Books, up to 25 kg of them, stand on this fixed shelf in a bookcase cabinet, about 1.2 m above the floor. It may sag 3 mm at most after years of load.

Datum: the middle of its front edge, at mid-thickness. The sides' faces are 467 mm to the left and right. From each come 8 mm dowels at 69 and 261 mm behind the front, and cam bolts at 37 and 229 mm, 3.5 mm below mid-thickness, made for 15 mm cams centred 34 mm from the side. An upright divider stands on top, 120 mm left of the middle, with dowels at 69 and 261 mm.

A thin back lies against the sides' rear edges, 287 mm behind the front, and is screwed to the shelf at the middle and 300 mm either side. The shelf must come out again for a move. We build 800 a year.

Sag decides the thickness. With pine at 9 GPa along the grain, a panel 25 mm thick and 287 deep bends 5FL³/384EI = 0.9 mm over 934 mm under 278 N of books and its own weight. Doubled for creep, that is 1.8 mm. At 18 mm it would be about 4.5.

Each end rests on two dowels in 20 mm holes, at 70 N a dowel. Two cams beside them pull the joint tight and let it go again. The cam bores, 15 mm wide and 13.5 deep, open in the underside. At this height no standing adult sees them there, and 11.5 mm of wood is left above.

Two 12 mm deep holes in the top take the divider's dowels, and three pilots in the rear edge the back's screws. The front corners are eased by 1.5 mm. The panel is sawn, its cam bores are routed from one face, and its ends are bored.

The model, in OpenSCAD:

```openscad
// Lower shelf, drawn upside down: in the cabinet, +Z points down and +X to the left.

$fn = 96;

WIDTH = 1170;
DEPTH = 310;
THICK = 25;
BOARD = 18;
EASE = 1.5;
STILE_W = 118;
DIVIDER_X = 120;
BACK_T = 3;
DOWEL_D = 8;
DOWEL_FACE = 12;
DOWEL_EDGE = 20;
CAM_D = 15;
CAM_BORE = 13.5;
CAM_AXIS = 9;
CAM_B = 34;
BOLT_HOLE = 8;
BOLT_REACH = 30;
PITCH = 32;
FIRST = 37;
SMALL_SCREW = 20;
SMALL_PILOT_D = 2;
TIP_ROOM = 1;  // a pilot runs on past its screw
BOLT_Y = [FIRST, FIRST + 6 * PITCH];
DOWEL_Y = [FIRST + PITCH, FIRST + 7 * PITCH];
BACK_SCREW_X = [-300, 0, 300];
BACK_HEAD_H = 2;
OPEN_W = WIDTH - 2 * STILE_W;
OUTER_D = DEPTH - BOARD;
PANEL_D = OUTER_D - BACK_T - BACK_HEAD_H;
EPS = 0.01;

// Section of a board, from its front edge backward, with the two front corners eased.
module eased(width, thickness) {
    t = thickness / 2;
    polygon([[0, t - EASE], [0, EASE - t], [EASE, -t], [width, -t], [width, t], [EASE, t]]);
}

// Tool for a blind hole, sunk from the origin along -Z.
module bore(d, depth) {
    translate([0, 0, -depth])
        cylinder(d = d, h = depth + EPS);
}

// A fixed panel, its cam face up, with two cams and two dowels at each end.
module panel_blank() {
    difference() {
        rotate([90, 0, 90])
            linear_extrude(height = OPEN_W, center = true)
                eased(PANEL_D, THICK);

        for (s = [-1, 1]) {
            for (y = BOLT_Y) {
                translate([s * (OPEN_W / 2 - CAM_B), y, THICK / 2])
                    bore(CAM_D, CAM_BORE);
                translate([s * OPEN_W / 2, y, THICK / 2 - CAM_AXIS])
                    rotate([0, s * 90, 0])
                        bore(BOLT_HOLE, BOLT_REACH);
            }
            for (y = DOWEL_Y)
                translate([s * OPEN_W / 2, y, 0])
                    rotate([0, s * 90, 0])
                        bore(DOWEL_D, DOWEL_EDGE);
        }

        for (x = BACK_SCREW_X)
            translate([x, PANEL_D + BACK_T, 0])
                rotate([-90, 0, 0])
                    bore(SMALL_PILOT_D, SMALL_SCREW + TIP_ROOM);
    }
}

difference() {
    panel_blank();

    for (y = DOWEL_Y)
        translate([DIVIDER_X, y, -THICK / 2])
            rotate([180, 0, 0])
                bore(DOWEL_D, DOWEL_FACE);
}
```
